- Closes an opening in the right side of a robot vacuum's bumper, in front of an infrared sensor that measures the distance to a wall.
- Datum: the bumper's upright axis, and the floor.
- The bumper's outside is nearly a cylinder of radius 169.2 here, and its wall is 2.6 thick.
- The opening runs from 48.5 to 94.5 ahead of the axis and from 49 to 68 above the floor, with 4 mm corners. Its edges run straight across the robot, not radially.
- The sensor needs everything inside radius 163 kept free.
- It must pass infrared but hide what lies behind it.
- The bumper strikes furniture at 0.3 m/s with 3.2 kg behind it, and rubs along walls.
- 500,000 a year.

Infrared must pass and knocks must not crack the pane, so it is smoke-tinted polycarbonate, injection moulded in a polished tool.

The outer face follows the bumper's curve but lies 0.5 mm deeper, so that a wall rubs the bumper and not the window. The pane fills the opening with 0.15 mm of play all round. Behind the wall it widens into a flange about 1 mm thick that reaches 1.5 mm beyond the opening. The flange sets the depth and gives a face to weld to the bumper's inside.

The whole window ends 3.7 mm inside the bumper's surface, at about radius 165.5, clear of the sensor's space. All its edges run in one straight direction, across the robot. The window therefore slides into its opening from inside, and the tool opens along the same line without a slide.

The model, in CadQuery:

```python
"""Side window, as it stands in the robot: x forward, y to the left, z up from the floor.

The bumper's axis stands at x = 1.5, so x is 1.5 more than the distance ahead of that axis.
"""

import cadquery as cq

WALL = 2
BUMPER_WALL = 2.6
BUMPER_R = 169.5
BUMPER_X = 1.5
BUMPER_Z = 24.3
SIDE_WINDOW = (50, 96, 49, 68)  # x and z


def window_prism(window, grow):
    a0, a1, z0, z1 = window
    return (
        cq.Workplane("XZ", origin=(0, -130, 0))
        .moveTo((a0 + a1) / 2, (z0 + z1) / 2)
        .rect(a1 - a0 + 2 * grow, z1 - z0 + 2 * grow)
        .extrude(45)
        .edges("|Y")
        .fillet(4 + grow)
    )


def bumper_skin(inward):
    """All that lies within the bumper's face, or so far inside it, up to the foot of its lip."""
    r, lip = BUMPER_R - inward, min(inward, WALL)
    top = 75 - 0.3 * lip
    return (
        cq.Workplane("XZ")
        .polyline([(0, BUMPER_Z), (r, BUMPER_Z), (r - 0.55, top), (0, top)])
        .close()
        .revolve(360, (0, 0), (0, 1))
        .translate((BUMPER_X, 0, 0))
    )


window = SIDE_WINDOW

pane = window_prism(window, -0.15).intersect(
    bumper_skin(0.5).cut(bumper_skin(BUMPER_WALL + 0.04))
)
flange = window_prism(window, 1.5).intersect(
    bumper_skin(BUMPER_WALL + 0.04).cut(bumper_skin(BUMPER_WALL + 1.1))
)

result = pane.union(flange)
```
